A servo lead, 2.5 mm thick, loops over the wrist of a drone's arm and has to be held 14 mm above an ear on the wrist, free to slide as the joint bends. Its plugs, 10 x 4 mm, are already on when it is fitted. The ear has an upright hole, 6.4 mm across and 6 mm deep, to stand the part in, and with the wrist bent right up the forearm sweeps past, so nothing may stand more than 6 mm from the hole's axis. The pull is only that of the lead itself, in a dry hall; the yearly number is one.

Since the plugs are on, the lead can't be threaded through a closed eye. The guide is a small post with an eye that is open at the top: a 3 mm cross hole at 14 mm height, and a 2 mm slot from there to the tip. The soft 2.5 mm lead is pressed down through the slot, then slides freely in the hole and doesn't slip out by itself.

The post is 8 mm across, which keeps it 2 mm inside the space that the forearm leaves. It still has 2.5 mm of wall beside the eye and two 3 mm prongs above it. The prongs are 14 mm long, enough to spread a little.

A 6 mm spigot, 5.5 mm long, is glued into the ear with room for the glue. PA12 printed from powder bends without cracking, and gives eye, slot and spigot in one go. The tip is rounded by 1.5 mm.

The part in build123d (millimetres):

```python
"""Lead guide."""

from build123d import *

GUIDE_D = 8
GUIDE_LENGTH = 28
GUIDE_SPIGOT = (6, 6)
UP, DOWN = (Align.CENTER, Align.CENTER, Align.MIN), (Align.CENTER, Align.CENTER, Align.MAX)
CUT = Mode.SUBTRACT


def at(x, y, z, way=(0, 0, 1)):
    """A place whose z points along way."""
    return Plane((x, y, z), z_dir=way).location


def bore(places, diameter, depth):
    with Locations(*places):
        Cylinder(diameter / 2, depth, align=DOWN, mode=CUT)


with BuildPart() as guide:
    Cylinder(GUIDE_D / 2, GUIDE_LENGTH, align=UP)
    fillet(guide.edges().group_by(Axis.Z)[-1], 1.5)
    Cylinder(GUIDE_SPIGOT[0] / 2, GUIDE_SPIGOT[1] - 0.5, align=DOWN)
    bore([at(GUIDE_D, 0, GUIDE_LENGTH / 2, (1, 0, 0))], 3, 2 * GUIDE_D)
    with Locations((0, 0, GUIDE_LENGTH)):  # the lead is pressed in from the tip, since its plugs don't pass the eye
        Box(2 * GUIDE_D, 2, GUIDE_LENGTH / 2, align=DOWN, mode=CUT)

result = guide.part
```
